One small part is the pivot of a microscope's slide clip and also the cover over its spring. Pupils touch it at every change of slide.
- Datum: pivot axis, underside of the holder plate.
- Holder: 2 mm thick, with a reamed 4 mm hole. The part must stay in it for good.
- Clip arm: 1 mm sheet with a 5 mm hole, lying on the holder and reaching at least 9.5 from the axis all round. It must turn freely through 25° and not lift.
- Torsion spring: between z = 3.0 and 6.3, legs included, inside diameter 6.6, with its legs reaching 7.3 from the axis.
- Two 2 mm pins at radius 6.5 stand up to z = 6.2. One of them moves with the arm.
- Nothing may catch a finger or a cloth. 70% ethanol.
- 5,000 a year.

Pivot and cover share an axis, so I turn them as one brass piece. Satin chrome protects it from hands and ethanol.

The foot is 4.04 mm in diameter and presses into the 4 mm hole; a 0.3 mm lead starts it straight. Above the holder the pin widens to 4.9 mm, which gives the arm 0.1 mm of play and the foot a shoulder to stop on. The cap's rim begins at z = 3.1, so the 1 mm arm has 0.1 mm of height to turn in and cannot lift.

The spring's room is a ring milled round the pin, out to a radius of 8.2 and up to z = 6.7. It clears the spring's legs, and passes the pins by 0.7 mm at the side and 0.5 mm on top. The pin runs up through the coil and keeps it in place.

Outside, the cap is 19 mm across, which leaves a 1.3 mm wall. Its top is a shallow dome. Left plain, it would meet the side in a sharp edge of about 105°, which can catch a finger or a cloth, so that edge is rounded to 0.5 mm. The rim's lower edge would be sharp too, and is broken by 0.2 mm.

The model, in build123d:

```python
"""Pivot cap."""

from math import pi
from build123d import *

class Turned:
    def __init__(self, outside, inside=(), threads=(), knurl=None):
        self.outside, self.inside, self.threads, self.knurl = outside, inside, threads, knurl


CUT = Mode.SUBTRACT
RMS = 20.32
PITCH = {1.6: 0.35, 2: 0.4, 2.5: 0.45, 3: 0.5, 4: 0.7, 5: 0.8, RMS: 0.706, 28: 1}
HOLDER_T = 2
# The cap's edge is rounded above and broken below, so that it catches no finger or cloth
PIVOT_CAP = Turned([(3.6, 0), (4.04, 0.3), (4.04, HOLDER_T), (4.9, HOLDER_T), (4.9, 3.1), (18.6, 3.1), (19, 3.3), (19, 6.61), (18.24, 7.1, 0.5), (2, 8.2, 38)])
CAP_ROOM = (8.2, 6.7)  # radius, roof


def outline(points):
    """A face from corners (x, y), arcs (x, y on the way, x, y at the end) and tangent arcs (any label, x, y)."""
    edges = []
    for a, b in zip(points, [*points[1:], points[0]]):
        if len(b) == 4:
            edges.append(Edge.make_three_point_arc(a[-2:], b[:2], b[2:]))
        elif len(b) == 3:
            edges.append(Edge.make_tangent_arc(a[-2:], edges[-1] % 1, b[1:]))
        elif a[-2:] != b:
            edges.append(Edge.make_line(a[-2:], b))
    face = Face(Wire(edges))
    return face if face.normal_at().Z > 0 else -face


def spun(points):
    """A solid about z from an outline of (radius, z)."""
    with BuildPart() as part:
        revolve(Plane.XZ * outline(points), Axis.Z)
    return part.part


def drill_size(hole):
    if hole.kind.startswith("tap"):
        return round((hole.d - PITCH[hole.d]) * 20) / 20
    return round(hole.d - 0.2, 1) if hole.kind.startswith("ream") else hole.d


def drill_depth(hole):
    return hole.depth + (3 * PITCH[hole.d] if hole.kind == "tap blind" else 0)


def bored(holes):
    cutters = []
    for hole in holes:
        r, core, deep = hole.d / 2, drill_size(hole) / 2, drill_depth(hole)
        wall = [] if hole.kind == "sink" else [(r, hole.depth)]
        floor = [(core, hole.depth), (core, deep), (0, deep + 0.6 * core)] if hole.kind.endswith("blind") else [(0, hole.depth)]
        cutters.append(Plane(hole.at, z_dir=hole.way) * spun([(0, 0), (r, 0), *wall, *floor]))
    return cutters


def turned(shape, holes=()):
    inside = shape.inside or [(0, shape.outside[0][1]), (0, shape.outside[-1][1])]
    points = [(d / 2, *rest) for d, *rest in (*shape.outside, *inside[::-1], shape.outside[0])]
    with BuildPart() as part:
        with BuildSketch(Plane.XZ):
            with BuildLine():
                for a, b in zip(points, points[1:]):
                    RadiusArc(a[:2], b[:2], -b[2]) if len(b) == 3 else Line(a[:2], b)
            make_face()
        revolve(axis=Axis.Z)
        if shape.knurl:
            d, z0, z1 = shape.knurl
            with BuildSketch(Plane.XY.offset(z0 - 0.3)):
                with PolarLocations(d / 2, min(round(pi * d), 120)):
                    RegularPolygon(0.3, 4)
            extrude(amount=z1 - z0 + 0.6, mode=CUT)
        if holes:
            add(bored(holes), mode=CUT)
    return part.part


def ring(bore, d, height):
    return spun([(bore / 2, 0), (d / 2, 0), (d / 2, height), (bore / 2, height)])


with BuildPart() as cap:
    add(turned(PIVOT_CAP))
    add(Pos(0, 0, CAP_ROOM[1] - 4) * ring(4.9, 2 * CAP_ROOM[0], 4), mode=CUT)

result = cap.part
```
